Behind the moving parts of a winding machine, the guard has one tall opening in the middle of its rear wall. A fixed panel must close it.

- The opening is 450 mm wide and 640 mm high, between slotted aluminium profiles.
- Bought holders clip into the profiles' slots wherever they are wanted. Each has an M5 thread 10 mm in from the profile's edge, and its seat lies 2 mm behind the profiles' outer faces.
- The panel should finish flush with those faces, leave no gap for a finger and come off only with a tool.
- It carries its own weight and the push of a hand.
- Fitters lift it off by its edges for service.
- Air in the room is full of lint and enamel dust.
- One per machine, 40 a year; no press tools.

A flat sheet is enough, since the profiles frame it on all sides. I laser-cut it from 2 mm DC01 steel, which brings it flush with the profiles when it lies on the holders.

It measures 448 x 638 mm. That leaves 1 mm all round for coating and for frames that are not quite square, and no finger passes it.

Six 5.5 mm holes take M5 screws, 10 mm in from the opening's edges: one near each corner and one halfway up each side. The middle pair halves the free length of the long edges from 620 to 310 mm, so a push bows them less. The weight, 44.8 x 63.8 x 0.2 cm x 7.85 g/cm³ = 4.5 kg, is easy for one person.

Corners have a 2 mm radius, and the cut edges are broken on both faces before powder coating, because hands hold the sheet there.

The model, in OpenSCAD:

```openscad
// Back panel.

$fn = 96;

PROFILE = 30;
GUARD_H = 700;
PANEL_T = 2;
PANEL_GAP = 1;
PANEL_EDGE = 10;
SPAN_H = GUARD_H - 2 * PROFILE;
MULLION_X = 240;
MIDDLE_W = 2 * MULLION_X - PROFILE;
eps = 0.01;

module drill(d, depth, places) {
    for (p = places)
        translate([p[0], p[1], -depth - eps])
            cylinder(d = d, h = depth + 2 * eps);
}

module rectangle(w, h, r) {
    offset(r = r)
        square([w - 2 * r, h - 2 * r], center = true);
}

// (across, up) in a bay of w x h: the corners, and more along the sides.
function panel_holes(w, h, sides = []) =
    let (x = w / 2 - PANEL_EDGE, y = h / 2 - PANEL_EDGE)
    [for (s = [-1, 1], v = concat([-y], sides, [y])) [s * x, v]];

BACK_HOLES = panel_holes(MIDDLE_W, SPAN_H, [0]);

module guard_sheet(w, h, holes, t = PANEL_T) {
    difference() {
        translate([0, 0, -t])
            linear_extrude(height = t)
                rectangle(w - 2 * PANEL_GAP, h - 2 * PANEL_GAP, 2);
        drill(5.5, t, holes);
    }
}

guard_sheet(MIDDLE_W, SPAN_H, BACK_HOLES);
```
